Three 20 mm hinge pins in a site machine lie flush with the outer faces of their plates, and each end needs a stop that keeps the pin from wandering out and can be removed for repair. The pins' ends have an M10 thread 23 mm deep, and the screws have 17.5 mm heads; at the tightest place, another pin with a 24 mm collar stands 38 mm from the hinge pin's centre and is pulled out by hand. Only small end thrusts arise, but the pieces are exposed to rain and knocks, and 900 are needed a year.

A plain round washer is enough: it has to be wider than the pin and carry a screw's head. At 35 mm it overlaps the plate by 7.5 mm all round. The neighbouring collar comes within 26 mm of the centre, so 8.5 mm stays free for pulling that pin.

It is 6 mm thick, so that a knock does not dish it over the edge of the hole. An 11 mm hole suits the M10 screw and leaves 3.25 mm of bearing under its head all round.

The caps are laser-cut from S355 plate, nested in the gaps between larger pieces, and zinc-plated. Both faces are alike, so they cannot be fitted the wrong way round.

The part in build123d (millimetres):

```python
"""Small cap."""

from build123d import *

CLEAR = {3: 3.4, 4: 4.5, 5: 5.5, 6: 6.6, 8: 9, 10: 11, 12: 13.5}  # clearance holes, ISO 273
SMALL_CAP_D = 35
CAP_T = 6
CAP_SCREW = 10


def step(d, z0, z1, mode=Mode.ADD):
    """A disc about Z, from z0 to z1."""
    with Locations((0, 0, (z0 + z1) / 2)):
        Cylinder(d / 2, abs(z1 - z0), mode=mode)


d = SMALL_CAP_D
hole = CLEAR[CAP_SCREW]
length = CAP_T

with BuildPart() as part:
    step(d, 0, length)
    Hole(hole / 2)

result = part.part
```
